- Oil-tight gearbox body and single-sided leg of a steered drive wheel.
- Datum: where the axle meets the vertical steering axis; y runs along the axle away from the wheel, z up.
- Wheel: 250 mm across, from y = -44 to 32, with a 180 mm dish open toward the leg. Its shaft flange ends at y = -24.
- Axle: two taper bearings 40 x 68 x 19, cup backs at y = 8 and 36; seal 72 x 8 from y = -21.
- Crown gear: 139 mm across, behind y = 56; shaft end at y = 112.5.
- Pinion sleeve: upright at y = 82, 62 mm across, z = 79 to 137. Its 92 mm flange has four M6 on a 77 mm circle.
- Above it, a 131.5 mm gear meshes with a 39.5 mm pinion on the steering axis, up to z = 163.
- Lid at z = 163: nine M8, two 8 mm dowels at x = ±68, y = -20.
- Side cover at y = 120: 143.9 mm spigot, eight M6 on 160 mm.
- Load: 9.81 kN up at y = -6; 3.6 kN along the floor.
- Stay above z = -93. 400 a year.

Two gear chambers, two bearing axes at right angles and a load-bearing leg call for one cored casting. Grey iron is stiff, and sand patterns suit 400 a year. One core forms the chambers, another the pockets between the gussets.

The nose reaches into the wheel's dish, so the outer bearing stands close to the load. The sump passes over the tread with 3.5 mm to spare. One front and two slanting gussets brace the flange above it.

The back opens to 144 mm, which lets the 139 mm crown gear in. Round the crown the wall is 8 to 10 mm. The leg is 156 mm wide, and the round cover face reaches down to z = -88.

Both cup seats are bored in one holding, because the bearings must run in line. The sleeve's pad stands proud of the chamber floor, so only the pad needs milling. Two cored ways, 20 x 40 mm, let oil pass between the chambers. Fill and level plugs sit in the back. Every screw hole is blind, so none leaks.

The model, in CadQuery:

```python
"""Lower housing."""

import math
import cadquery as cq

PRESS = 0.03  # P7 under a bearing's cup
PINNED = 0.02  # a dowel's fast side, reamed under size
LEAD = 0.5  # lead-in chamfer
DRAFT = 1.5
PITCH = {3: 0.5, 5: 0.8, 6: 1, 8: 1.25, 10: 1.5}
WHEEL_BEARING = dict(bore=40, od=68, width=19, cone=19, cup=14.5, abutment=46, rollers=22, roller=6.6)  # 32008
WHEEL_SEAL = dict(bore=50, od=72, width=8)
DOWEL_D = 8
PLUG_THREAD = 14
RIM_BACK = 32
NOSE_END = -21
OUTER_CUP, INNER_CUP = 8, 36  # the cups' shoulders
CENTRES = 82  # steering axis to the bevel pinion shaft
HOUSING_TOP = 163
STOCK = 2.5  # machining stock on iron castings
TOP_R, TAIL_HALF, TAIL_BACK, TAIL_CORNER = 108, 82, 164, 45
UNDERSIDE = [(45, 143), (90, 147), (TOP_R, 158)]  # radius and height of the flange's underside
SUMP_NOSE, SUMP_NOSE_R, SUMP_UNDER = -81, 30, 128.5
LEG_HALF, LEG_FRONT, LEG_CORNER = 78, 42, 58
LEG_RIB_HALF, LEG_RIB_FRONT, LEG_RIB_BACK = 86, 96, 108
RIB_ANGLE, RIB_T, RIB_STEP = 42, 12, 7  # the two slanting gussets, from the front one, which ends in a step
BLEND = 5  # where the sump, the gussets and the leg's ribs run into the flange
NOSE_R, NOSE_CORE = 45, 60
COVER_FACE, COVER_D, COVER_BORE, COVER_SEAT = 120, 176, 144, 5
COVER_PCD = 160
COVER_SCREWS = 8
CROWN_ROOM, CROWN_ROOM_FRONT, CROWN_WALL = 74, 52, 7
FLOOR, GEAR_ROOM, PINION_ROOM = 136, 70.5, 26  # the helical pair's chamber
SLEEVE_SEAT, SLEEVE_D, SLEEVE_END = 137, 62, 79
SLEEVE_FLANGE = 92
SLEEVE_PCD = 77
SLEEVE_ANGLES = (30, 150, 210, 330)
OIL_WAY = dict(x=56, wide=20, long=40)  # two cored ways join the chambers
TOP_SCREWS = [(0, -72), *[(side * x, y) for x, y in ((48, -54), (70, 24), (78, 104), (45, 150)) for side in (-1, 1)]]
TOP_DOWELS = [(-68, -20), (68, -20)]
PORT_X, PORT_Z, PORT_FACE, PORT_SPOT = 16, 149, 160.5, 20  # fill and level plugs: 1.15 litres of oil just wet the helical teeth


def polar(r, angle):
    return (r * math.cos(math.radians(angle)), r * math.sin(math.radians(angle)))


def circle_of(d, angles):
    return [polar(d / 2, a) for a in angles]


def spaced(count, first=0.0):
    return [first + 360 * k / count for k in range(count)]


def contour(corners):
    """Corners (x, y), (x, y, "C", chamfer), (x, y, "R", fillet) or (x, y, "arc", radius), as points (x, y, radius of the arc that leads there; + bends left)."""
    points = []
    for before, corner, after in zip([corners[-1], *corners], corners, [*corners[1:], corners[0]]):
        kind, size = corner[2:] or (None, 0)
        if kind in (None, "arc"):
            points.append((*corner[:2], size))
            continue
        at = cq.Vector(*corner[:2])
        back, on = (cq.Vector(*before[:2]) - at).normalized(), (cq.Vector(*after[:2]) - at).normalized()
        leg = size if kind == "C" else size / math.tan(back.getAngle(on) / 2)
        start, end = at + back * leg, at + on * leg
        points += [(start.x, start.y, 0), (end.x, end.y, 0 if kind == "C" else math.copysign(size, on.cross(back).z))]
    return points


def flat(corners, plane="XY", offset=0.0):
    """The closed outline through these corners."""
    points = contour(corners)
    outline = cq.Workplane(plane).workplane(offset=offset).moveTo(*points[-1][:2])
    for start, end in zip([points[-1], *points], points):
        if end[2]:
            outline = outline.radiusArc(end[:2], -end[2])
        elif math.dist(start[:2], end[:2]) > 1e-6:
            outline = outline.lineTo(*end[:2])
    return outline.close()


def turned(corners, plane="XY", angle=360):
    """A round piece from half its section, turned about the plane's own y axis."""
    return flat(corners, plane).revolve(angle, (0, 0, 0), (0, 1, 0))


def radii(profile):
    return [(d / 2, *rest) for d, *rest in profile]


def both_sides(half):
    """An outline that is alike left and right, from the corners of its right half."""
    return [*half, *[(-x, *rest) for x, *rest in half[::-1] if x]]


def tap_depths(thread, engaged):
    """Full thread and drill depth of a blind hole for a screw that goes in this far."""
    return engaged + 1.5 * PITCH[thread], engaged + 3.5 * PITCH[thread]


def blind_hole(thread, engaged):
    """A blind tapped hole, down from z = 0."""
    full, deep = tap_depths(thread, engaged)
    core = thread - PITCH[thread]
    return turned(radii([(0, -deep - 0.18 * core), (core, -deep), (core, -full), (thread, -full), (thread, 0), (0, 0)]), "XZ").val()


SLEEVE_HOLES = circle_of(SLEEVE_PCD, SLEEVE_ANGLES)


def top_plan(inset=0.0):
    """The outline where the two housings meet: round in front, with a tail over the helical gear."""
    r, corner = TOP_R - inset, (TAIL_HALF - inset, TAIL_BACK - inset - 2)
    tangent = math.degrees(math.atan2(corner[1], corner[0]) - math.acos(r / math.hypot(*corner)))
    x, y = polar(r, tangent)
    return [(0, -r, "arc", r), (x, y, "arc", r), (*corner, "R", TAIL_CORNER - inset), (0, TAIL_BACK - inset), (-corner[0], corner[1], "R", TAIL_CORNER - inset), (-x, y)]


def drawn_prism(corners, half):
    """A side view (y, z) drawn out both ways from the parting plane x = 0, with draft."""
    middle = flat(corners, "YZ").val()
    end = middle.offset2D(-half * math.tan(math.radians(DRAFT)), "intersection")[0].translate(cq.Vector(half, 0, 0))
    return cq.Workplane(obj=cq.Solid.makeLoft([middle, end])).mirror("YZ", union=True)


def trimmed(plan, side):
    """What lies inside both a plan (x, y) and a drafted side view (y, z)."""
    return flat(plan, "XY", -300).extrude(600).intersect(drawn_prism(side, 120))


def housing_outside():
    """The lower housing as cast, with stock on its top, nose and back."""
    # at its other inside corners the pattern has fillets of R 3 that aren't drawn
    top, lip = HOUSING_TOP + STOCK + 3, UNDERSIDE[-1][1]
    leg = [
        (0, LEG_FRONT), (LEG_HALF, LEG_CORNER, "R", 6), (LEG_HALF, LEG_RIB_FRONT - 1, "R", 4), (LEG_RIB_HALF, LEG_RIB_FRONT + 1, "R", 3),
        (LEG_RIB_HALF, LEG_RIB_BACK, "R", 4), (LEG_HALF - 6, COVER_FACE - 3, "R", 8), (0, COVER_FACE - 1),
    ]
    sump = both_sides([(0, SUMP_NOSE, "R", SUMP_NOSE_R), (LEG_HALF - 1, LEG_CORNER - 8, "R", 20), (LEG_HALF - 1, CENTRES)])
    gusset = [(NOSE_R - 10, SUMP_UNDER + 2), (NOSE_R + 2, SUMP_UNDER + 2, "R", 6), (88, 148), (88, lip), (NOSE_R - 10, lip)]
    flare = both_sides([(RIB_T / 2 - 1, SUMP_UNDER), (RIB_T / 2 + 1, UNDERSIDE[0][1], "R", 2 * BLEND), (RIB_T / 2 + 3 * BLEND, UNDERSIDE[1][1] + 3), (RIB_T / 2, lip)])
    rib_top = [(LEG_HALF, lip - 3 * BLEND), (LEG_RIB_HALF - 1, lip - 3 * BLEND), (LEG_RIB_HALF + 0.5, lip - 1, "R", BLEND), (LEG_RIB_HALF + BLEND + 0.5, lip), (LEG_HALF, lip + 1)]
    slanting = flat(gusset, "XZ", -3 * RIB_T).extrude(6 * RIB_T).intersect(flat(flare, "YZ").extrude(TOP_R))
    axle_boss = turned([
        (0, NOSE_END - 8), (NOSE_R - 1, NOSE_END - 8), (NOSE_R + 3, CROWN_ROOM_FRONT - CROWN_WALL - 4, "R", 8), (CROWN_ROOM + CROWN_WALL, CROWN_ROOM_FRONT - CROWN_WALL, "R", 14),
        (COVER_D / 2, LEG_RIB_FRONT + 4, "R", 10), (COVER_D / 2, COVER_FACE + 8), (0, COVER_FACE + 8),
    ]).intersect(
        flat(both_sides([(0, NOSE_END - STOCK - 1.5), (100, NOSE_END - STOCK + 1), (100, COVER_FACE + STOCK - 0.5), (0, COVER_FACE + STOCK + 2)]), "XY", -100).extrude(200)
    )
    oil_sump = trimmed(sump, [(-70, SUMP_UNDER), (RIM_BACK - 2, SUMP_UNDER, "R", 12), (LEG_CORNER + 2, 102), (100, 102), (100, lip + 3), (-70, lip + 3)])

    def blended(edge):
        """Whether the sump runs into the flange's underside at this edge."""
        x, y, z = edge.positionAt(0.5).toTuple()
        if not (UNDERSIDE[0][1] - 1 < z < UNDERSIDE[1][1] and y < LEG_CORNER):
            return False
        return cq.Vertex.makeVertex(x, y, z).distance(oil_sump.val()) < 0.01

    casting = (
        turned([(0, UNDERSIDE[0][1]), UNDERSIDE[0], (*UNDERSIDE[1], "R", 20), (TOP_R - 0.5, lip), (TOP_R - 0.5, lip + 2), (0, lip + 2)], "XZ")
        .union(oil_sump)
        .edges().filter(blended).fillet(BLEND)
        .union(trimmed(top_plan(), [(-120, lip - 2.5), (180, lip - 2.5), (180, top), (-120, top)]))  # top flange
        .union(flat(both_sides(leg)).extrude(lip + 2))
        .union(turned(leg, angle=180))  # the leg's round foot
        .union(axle_boss)
        .union(trimmed(top_plan(1.5), [(LEG_RIB_BACK + 6, 116), (TAIL_BACK + 4, 128), (TAIL_BACK + 4, lip + 3), (LEG_RIB_BACK + 6, lip + 3)]))  # the helical gear's bulge
        .union(drawn_prism([(-NOSE_R, SUMP_UNDER + 1), (-64, SUMP_UNDER + 1), (-64, SUMP_UNDER + 1 + RIB_STEP), (-97, 148.5), (-97, lip), (-NOSE_R, lip)], RIB_T / 2))  # front gusset
        .union(drawn_prism([(13, 140), (35, 140), (37, lip), (11, lip)], LEG_HALF))  # under the two side screws
    )
    for side in (-1, 1):
        casting = casting.union(slanting.rotate((0, 0, 0), (0, 0, 1), side * RIB_ANGLE - 90))
    for side in (-1, 1):
        casting = casting.union(flat([(side * x, *rest) for x, *rest in rib_top], "XZ", 2 - LEG_RIB_BACK).extrude(LEG_RIB_BACK - LEG_RIB_FRONT - 4))
    return casting


def chamber_plan():
    slope = math.degrees(math.asin((GEAR_ROOM - PINION_ROOM) / CENTRES))
    (x0, y0), (x1, y1) = polar(PINION_ROOM, -slope), polar(GEAR_ROOM, -slope)
    return [(x0, y0, "arc", PINION_ROOM), (x1, CENTRES + y1), (0, CENTRES + GEAR_ROOM, "arc", GEAR_ROOM), (-x1, CENTRES + y1, "arc", GEAR_ROOM), (-x0, y0)]


def housing_core():
    """The room inside the lower housing, with a print at its top, nose and back."""
    back, seat = COVER_FACE - COVER_SEAT - 1, COVER_BORE / 2 - STOCK
    # leaves the pad that the bearing sleeve sits on
    pad = cq.Solid.makeCone(SLEEVE_FLANGE / 2 + 2, SLEEVE_FLANGE / 2 + 1, SLEEVE_SEAT + STOCK - FLOOR, cq.Vector(0, CENTRES, FLOOR))
    sleeve_foot = cq.Workplane("XY", origin=(0, CENTRES, NOSE_R + 2))
    oil_ways = (
        cq.Workplane("XY", origin=(0, CENTRES + 2, 20))
        .pushPoints([(-OIL_WAY["x"], 0), (OIL_WAY["x"], 0)])
        .rect(OIL_WAY["wide"], OIL_WAY["long"])
        .extrude(FLOOR - 10)
        .edges("|Z").fillet(8)
    )
    return (
        flat(chamber_plan(), "XY", FLOOR).extrude(65)
        .edges("<Z").fillet(3)
        .cut(pad)
        .union(turned([
            (0, NOSE_END - 35), (NOSE_CORE / 2, NOSE_END - 35), (NOSE_CORE / 2, CROWN_ROOM_FRONT), (CROWN_ROOM, CROWN_ROOM_FRONT, "R", 6),
            (CROWN_ROOM, back - 3), (seat, back + 2), (seat, COVER_FACE + 35), (0, COVER_FACE + 35),
        ]))
        .union(sleeve_foot.circle(SLEEVE_D / 2 + 1.5).extrude(SLEEVE_END - NOSE_R - 1))  # the boring head runs out here
        .union(cq.Workplane("XY", origin=(0, CENTRES, NOSE_R + 2)).circle(SLEEVE_D / 2 - STOCK).extrude(HOUSING_TOP - NOSE_R))
        .union(oil_ways)
    )


COVER_HOLES = circle_of(COVER_PCD, spaced(COVER_SCREWS, 180 / COVER_SCREWS))
BACK_FACE = cq.Plane(origin=(0, COVER_FACE, 0), xDir=(1, 0, 0), normal=(0, 1, 0))
TOP_ENGAGED, COVER_ENGAGED, SLEEVE_ENGAGED, DOWEL_DEEP = 12.6, 8.5, 9.5, 11
CUP_BORE = WHEEL_BEARING["od"] - PRESS

cup, seal = CUP_BORE / 2, WHEEL_SEAL["od"] / 2
housing = housing_outside().cut(housing_core())
housing = housing.cut(cq.Workplane("XY", origin=(0, 0, HOUSING_TOP)).rect(500, 500).extrude(20))

# along the axle: nose face, seal and outer cup; inner cup; the side cover's face and seat
housing = housing.cut(turned([
    (0, NOSE_END - 8), (NOSE_R + 5, NOSE_END - 8), (NOSE_R + 5, NOSE_END), (seal, NOSE_END, "C", LEAD), (seal, NOSE_END + WHEEL_SEAL["width"]),
    (cup, NOSE_END + WHEEL_SEAL["width"], "C", LEAD), (cup, OUTER_CUP), (0, OUTER_CUP),
]))
housing = housing.cut(turned([(0, INNER_CUP), (cup, INNER_CUP), (cup, CROWN_ROOM_FRONT - LEAD), (cup + 2, CROWN_ROOM_FRONT + 2 - LEAD), (0, CROWN_ROOM_FRONT + 2)]))
housing = housing.cut(turned([
    (0, COVER_FACE - 2 * COVER_SEAT), (COVER_BORE / 2, COVER_FACE - 2 * COVER_SEAT), (COVER_BORE / 2, COVER_FACE, "C", LEAD),
    (COVER_D / 2 + 2, COVER_FACE), (COVER_D / 2 + 2, COVER_FACE + 8), (0, COVER_FACE + 8),
]))

# the bearing sleeve's seat and bore
sleeve_room = turned(radii([
    (0, SLEEVE_END - 2), (SLEEVE_D, SLEEVE_END - 2), (SLEEVE_D, SLEEVE_SEAT, "C", LEAD),
    (SLEEVE_FLANGE + 6, SLEEVE_SEAT), (SLEEVE_FLANGE + 6, SLEEVE_SEAT + 5), (0, SLEEVE_SEAT + 5),
]), "XZ")
housing = housing.cut(sleeve_room.translate((0, CENTRES, 0)))
housing = housing.cut(
    cq.Workplane("XY", origin=(0, CENTRES, SLEEVE_SEAT)).pushPoints(SLEEVE_HOLES)
    .eachpoint(lambda at: blind_hole(6, SLEEVE_ENGAGED).moved(at), True)
)
housing = housing.cut(
    cq.Workplane("XY", origin=(0, 0, HOUSING_TOP)).pushPoints(TOP_SCREWS)
    .eachpoint(lambda at: blind_hole(8, TOP_ENGAGED).moved(at), True)
)
housing = housing.cut(
    cq.Workplane("XY", origin=(0, 0, HOUSING_TOP)).pushPoints(TOP_DOWELS)
    .circle((DOWEL_D - PINNED) / 2).extrude(-DOWEL_DEEP)
)
housing = housing.cut(
    cq.Workplane(BACK_FACE).pushPoints(COVER_HOLES)
    .eachpoint(lambda at: blind_hole(6, COVER_ENGAGED).moved(at), True)
)
for d, depth in ((PORT_SPOT, -5), (PLUG_THREAD, 18)):
    housing = housing.cut(
        cq.Workplane("XZ", origin=(0, PORT_FACE, PORT_Z)).pushPoints([(-PORT_X, 0), (PORT_X, 0)])
        .circle(d / 2).extrude(depth)
    )

result = housing
```
